Two flat steel links pull on the end bone of a robot finger, and this pin joins them to it. The bone's nylon lug is 5.5 mm wide with a 3.0 mm reamed bore. On each side lies a 1 mm link with a 3.0 mm eye; the links' inner faces are 5.7 mm apart.

The links pull 66 N together and turn back and forth with every grip. They must stay on the pin, yet never be pinched. The finger's walls leave 10.4 mm across, for the pin and whatever secures it. Our assemblers must be able to take the joint apart again with a screwdriver. Dry, greased, 400 a year.

Both ends need a head, but the pin has to pass through the bore. So it is a plain pin with a low M2 screw in each end, whose 4 mm heads cover the 3 mm eyes. Medium thread locker on clean threads keeps the turning links from working the screws loose, and a screwdriver still undoes them.

The length does the rest. Over the links it measures 7.7 mm; I make the pin 7.8, so the screws tighten on the pin and leave 0.05 mm between each link and its head. With heads of 0.6 mm the joint is 9.0 mm across and fits the 10.4.

It is turned from 420 stainless, hardened and ground to 2.96 mm, because thin link eyes would wear a soft pin. The end tapers leave at least 0.7 mm of each eye on the full diameter, which bears 33/(3 x 0.7) = 16 MPa. The thread leaves a wall of 0.48 mm, or 3.7 mm² in shear, at about 9 MPa.

So short a pin is tapped right through, which saves two blind threads. Small tapers at the ends lead it in. They take 0.2 mm off the wall, which leaves a ring 0.28 mm wide for each screw head to tighten on.

The part in CadQuery (millimetres):

```python
"""Link pin."""

import cadquery as cq

PLAY = 0.04
SIDE_PLAY = 0.05
LEAD_IN = 0.3
PIN_D = 3
SHEET = 1
LINK_X = 2.85
PIN_CHAMFER = 0.2  # the lead-in takes so much off the thin wall; short pins are tapped right through

d, length, thread = PIN_D, 2 * (LINK_X + SHEET + SIDE_PLAY), 2  # bore, length, thread
r, half = (d - PLAY) / 2, length / 2
end = [(0, half), (r - PIN_CHAMFER, half), (r, half - LEAD_IN)]

pin = (
    cq.Workplane("XZ")
    .polyline(end + [(x, -z) for x, z in end[::-1]])
    .close()
    .revolve(360, (0, 0), (0, 1))
    .faces(">Z")
    .workplane(origin=(0, 0, half))
    .hole(thread)
)

result = pin
```
